Between a robot's shoulder and elbow housings we need a hollow link. The shoulder's face is the datum; the elbow's is parallel and coaxial, 356 mm away.

- Shoulder: register bore Ø106, twelve M6 threads on Ø122 from 15°, leaning 8° outward towards the elbow; O-ring 110 × 1.5 in its face; a Ø4 dowel, 5 proud, at radius 61 and 180°.
- Elbow: register bore Ø72, eight M6 threads on Ø86 from 22.5°; O-ring 102 × 1.5; a Ø4 dowel, 5 proud, at radius 43 and 180°.

The elbow housing is joined first. It stands out 75 mm from the axis, starting 13.5 mm past its face, and both joints must be reached with straight drivers. The forearm folds past with its axis 140 mm away and a radius of 44.

Bending at the shoulder is 275 N m steady and 433 N m at peak; at the elbow the peak is 204 N m. A 4 mm cable runs inside. IP54. 1,000 a year.

Stiffness governs, so the link is a wide tube: Ø112 with a 5 mm wall. At 433 N m it sees only 10 MPa, and the folded forearm still passes with 40 mm to spare. A356 is gravity cast with both ends in one piece, hardened to T6, then machined at the joints and turned outside. As cast it would yield under the screws' heads, which press with 160 MPa.

The ends differ because the screws are reached differently. At the elbow an inward wall, 10 mm thick, takes screws from inside; the driver enters through the open Ø102 bore. That wall is back-faced to Ø99, so the heads bear on a machined face.

The shoulder end is then closed, so its screws sit outside, in a Ø138 flange. They follow the 8° lean, and so does the flange's conical back, which keeps the heads square. A driver in line with them passes outside the elbow housing.

Registers 3 mm long centre both ends. The faces are flat where the O-rings lie. Each M6 sees about 1.2 kN from the peak moments of 433 N m here and 204 N m at the elbow.

CAD program (build123d, mm):

```python
"""Upper arm tube."""

import math
from build123d import *

UPPER_ARM = 520
SLIP = 0.12  # registers of bolted flanges
LEAD = 0.5  # lead-in chamfer
CLEAR = {2: 2.4, 2.5: 2.9, 3: 3.4, 4: 4.5, 5: 5.5, 6: 6.6, 8: 9}
BUTTON_HEAD = {2.5: (4.7, 1.4), 3: (5.7, 1.65), 4: (7.6, 2.2)}


class Bolts:
    """A screw circle: thread, screw length, count, circle diameter and the angle of the first; oblong sets four on the corners of a rectangle."""

    def __init__(self, m, length, count, circle, first=0, oblong=False):
        self.m, self.length, self.count, self.circle, self.first = m, length, count, circle, first
        self.angles = [first, 180 - first, 180 + first, -first] if oblong else [first + 360 * k / count for k in range(count)]
        self.points = [polar(circle / 2, a) for a in self.angles]


def polar(radius, angle):
    return radius * math.cos(math.radians(angle)), radius * math.sin(math.radians(angle))


class Sizes:
    def __init__(self, **sizes):
        vars(self).update(sizes)


ARM_REAR = Sizes(
    name="Arm", tube_d=22, tube_bore=17, tube_seat=21, tube_flat=10, tube_flange=42, tube_bolts=Bolts(3, 8, 3, 34, 60), tube_seal=(28, 4), tube_bearing="6705",
    bearing="6807", waves=4, wave_strip=(2.5, 0.5), shaft_bore=26, shaft_tail=34, flats=32, brake_hub=42,
    hub_collar=46, hub_recess=42, motor_ring=(46, 60), output_ring=(30, 40), reader=(34, 72), reader_bolts=Bolts(2, 5, 3, 67, 90), windows=(30, 51),
    pillars=Bolts(3, 5, 4, 87, 45), pillar_flats=5, board_d=104, board_hole=16, board_notch=41, notch_widths=(26, 16, 26), pegged=())
BEARINGS = {"6702": (15, 21, 4), "6705": (25, 32, 4), "6804": (20, 32, 7), "6805": (25, 37, 7), "6807": (35, 47, 7), "6808": (40, 52, 7), "6909": (45, 68, 12)}
BORE_RINGS = {
    37: Sizes(standard="Seeger SB 37", thick=1.5, width=2.3, split=5, root=38.2, groove=1.6, land=1.5),
    52: Sizes(standard="DIN 472", thick=2, width=5.1, split=12, root=55, groove=2.15, land=4.5),
    68: Sizes(standard="DIN 472", thick=2.5, width=5.1, split=12, root=71, groove=2.65, land=4.5)}
SHAFT_RINGS = {
    25: Sizes(standard="Seeger SW 25", thick=1.2, width=1.75, split=5, root=24.2, groove=1.3, room=2, way=30),
    40: Sizes(standard="DIN 471", thick=1.75, width=4, split=5, root=37.5, groove=1.85, room=2.5, way=48.5),
    45: Sizes(standard="DIN 471", thick=1.75, width=4, split=5, root=42.5, groove=1.85, room=2.5, way=53.5)}
WAVE_SPRING = 2
PLATE_LIP = 1
PILOT = 1.5
SEAL_WIDTH = 4
PLATE_PILOT = 2.5
RING_LIP = 0.9
CAP_FLANGE = 1.5
GATE_RELIEF = 8


class Drive(Sizes):
    """One size of joint. z runs from the turning seam to the cap, x along the housing's neck."""

    def __init__(self, **sizes):
        super().__init__(**sizes)
        self.spigot_d = self.gear_d - 1
        self.gasket_d = self.d - 2 * RING_LIP - 0.2
        self.gasket_bore, self.gasket_notch = self.cap_d - 3, BUTTON_HEAD[self.cap_bolts.m][0] + 0.5
        self.gate_reliefs = [polar((self.cap_d - GATE_RELIEF) / 2 + CAP_FLANGE + LEAD, a + 45) for a in self.cap_bolts.angles]
        self.carrier_way = self.carrier_d + 0.6
        self.flange_front = self.gear_front - self.flange_thick
        self.race_front = self.gear_front + self.spline_length
        self.spigot_top = self.race_front - 0.7
        self.gear_rear = self.gear_front + self.gear_length
        self.shaft_front = self.gear_front + self.cam_bolts.m + 1 + self.cam_web
        self.shoulder = self.gear_rear + self.carrier_flange
        self.shoulder_top = self.shoulder + self.shoulder_thick
        self.floor = self.gear_rear - PILOT + self.carrier_web
        self.shaft_ring, self.bore_ring = SHAFT_RINGS[BEARINGS[self.bearing][0]], BORE_RINGS[BEARINGS[self.bearing][1]]
        self.snap_at = self.floor - self.bore_ring.land - self.bore_ring.thick
        self.bearing_front = self.snap_at - BEARINGS[self.bearing][2]
        self.nose = self.bearing_front - self.shaft_ring.room - SEAL_WIDTH
        self.stator_front = self.floor + 2
        self.stator_rear = self.stator_front + self.stator_length
        self.rotor_front, self.rotor_rear = self.stator_front + 3, self.stator_rear - 3
        self.carrier_rear = self.stator_rear + 4
        self.plate_front, self.plate_rear = self.carrier_rear - PLATE_PILOT, self.carrier_rear + self.plate_thick
        self.plate_rim = self.plate_rear - PILOT
        self.bearing_rear = self.plate_rear - PLATE_LIP - WAVE_SPRING - BEARINGS[self.rear.bearing][2]
        self.brake_rear = self.plate_rear + self.brake_length
        self.dowel_at = (-(self.flange_d + self.port_bore) / 4, 0)


SHOULDER = Drive(
    name="Shoulder", d=151, length=175, neck_at=95, cap_d=130, ring_height=6, ring_band=2.8, cap_wall=3, cap_seat=2.8, cap_bolts=Bolts(3, 10, 4, 140, 45),
    # the inside of the shoulder joint
    gasket=3, gasket_seat=1.8, cap_step=3.4, lane_d=20, cup_d=100, cup_bore=82, cup_bolts=Bolts(3, 16, 4, 91, 58, oblong=True), board="Arm",
    rear=ARM_REAR, room_d=142, shoulder_thick=9, port_bore=118, flange_d=130, flange_thick=8, dowel=(4, 10), rim_bolts=Bolts(5, 14, 12, 141, 15), rim_at=12.5,
    gear=32, gear_d=142, gear_front=6, gear_length=42, spline_d=110, spline_length=15, race_d=116, flex_d=80, cam_web=5, o_ring=(120, 1.5), spline_ring=(85, 1.5),
    gear_bolts=Bolts(5, 25, 12, 132), hold_bolts=Bolts(4, 12, 2, 132, 45), output_bolts=Bolts(5, 16, 16, 100), cam_bolts=Bolts(4, 12, 4, 36.5, 45),
    carrier_d=122, carrier_flange=8, carrier_web=5.5, bearing="6909", seal_d=55, stator_d=106, stator_bore=69, stator_length=47, rotor_bore=46,
    plate_thick=7, lead_hole=12, lead_slot=6, plate_bolts=Bolts(4, 16, 6, 114, 30), brake_d=80, brake_length=24, brake_bolts=Bolts(4, 30, 3, 72),
    motor="4.2 N m, 890 W", brake="5 N m", amps=17.5, rated=280, peak=433, speed=120,
    grams=dict(flexspline=1550, spline=1200, cam=350, stator=1780, rotor=600, brake=600, disc=70))
J2_NECK = Sizes(d=140, length=92, blend=9, wall=17, bored=18, thread=12, o_ring=110)  # blind threads outside the O-ring
J3_NECK = Sizes(d=112, length=72, blend=8, wall=12, bored=13, thread=14.5, o_ring=102)  # through threads inside the O-ring
UPPER_LENGTH = UPPER_ARM - J2_NECK.length - J3_NECK.length
UPPER_BORE, UPPER_FLANGE_D, UPPER_FLANGE, REGISTER = 102, 138, 10, 3
ROOT_REGISTER, ROOT_BOLTS = 106, Bolts(6, 20, 12, 122, 15)
ROOT_LEAN = 8  # the root screws lean outward, so that a straight driver clears the tube and the elbow housing
TIP_REGISTER, TIP_BORE, TIP_BOLTS = 72, 64, Bolts(6, 20, 8, 86, 22.5)
TIP_SEAT, TIP_SEAT_DEPTH = 99, 1.5  # back-faced for the screws' heads; both circles are tightened to 8 N m, 160 MPa under a head
UP = (Align.CENTER, Align.CENTER, Align.MIN)


def outline(*corners):
    """(radius, z) points of a turned section from its corners (diameter, z) or (diameter, z, chamfer)."""
    spots, points = [Vector(c[0] / 2, c[1]) for c in corners], []
    for k, corner in enumerate(corners):
        neighbours = (spots[k - 1], spots[(k + 1) % len(spots)])
        points += [spots[k] + (n - spots[k]).normalized() * corner[2] for n in neighbours] if len(corner) > 2 else [spots[k]]
    return [(p.X, p.Y) for p in points]


def turned(points, on=Plane.XY, mode=Mode.ADD):
    """Revolves a section about the z axis of a plane."""
    section = Face(Wire.make_polygon([on.from_local_coords((r, 0, z)) for r, z in points]))
    revolve(section, Axis(on.origin, on.z_dir), mode=mode)


def holes(points, d, z0, z1, on=Plane.XY, mode=Mode.SUBTRACT):
    """Holes along the z axis of a plane, from z0 to z1."""
    with Locations(*[on.location * Pos(x, y, min(z0, z1)) for x, y in points]):
        Cylinder(d / 2, abs(z1 - z0), align=UP, mode=mode)


def leaning(bolts, lean):
    """The places of a screw circle on a joint face, their z axes leaning outward."""
    return [Rot(0, 0, a) * Pos(bolts.circle / 2, 0, 0) * Rot(0, lean, 0) for a in bolts.angles]


def root_back(d):
    """The height of the root flange's back, a cone that stands square to its screws."""
    c, s = polar(1, ROOT_LEAN)
    return (UPPER_FLANGE - s * (d - ROOT_BOLTS.circle) / 2) / c


def upper_arm_outline():
    root, tip, end, seat = ROOT_REGISTER - SLIP, TIP_REGISTER - SLIP, UPPER_LENGTH, UPPER_LENGTH - UPPER_FLANGE
    return outline((UPPER_BORE, -REGISTER), (root, -REGISTER, LEAD), (root, 0), (UPPER_FLANGE_D, 0, LEAD), (UPPER_FLANGE_D, root_back(UPPER_FLANGE_D), LEAD),
                   (J3_NECK.d, root_back(J3_NECK.d), 1), (J3_NECK.d, end), (tip, end), (tip, end + REGISTER, LEAD), (TIP_BORE, end + REGISTER, 1),
                   (TIP_BORE, seat), (TIP_SEAT, seat), (TIP_SEAT, seat - TIP_SEAT_DEPTH), (UPPER_BORE, seat - TIP_SEAT_DEPTH))


d, length = SHOULDER.dowel
with BuildPart() as piece:
    turned(upper_arm_outline())
    for place in leaning(ROOT_BOLTS, ROOT_LEAN):
        holes([(0, 0)], CLEAR[ROOT_BOLTS.m], -1, UPPER_FLANGE + 1, Plane(place))
    holes(TIP_BOLTS.points, CLEAR[TIP_BOLTS.m], UPPER_LENGTH - UPPER_FLANGE, UPPER_LENGTH)
    holes([(-ROOT_BOLTS.circle / 2, 0)], d, 0, length / 2 + 0.5)
    holes([(-TIP_BOLTS.circle / 2, 0)], d, UPPER_LENGTH, UPPER_LENGTH - length / 2 - 0.5)

result = piece.part
```
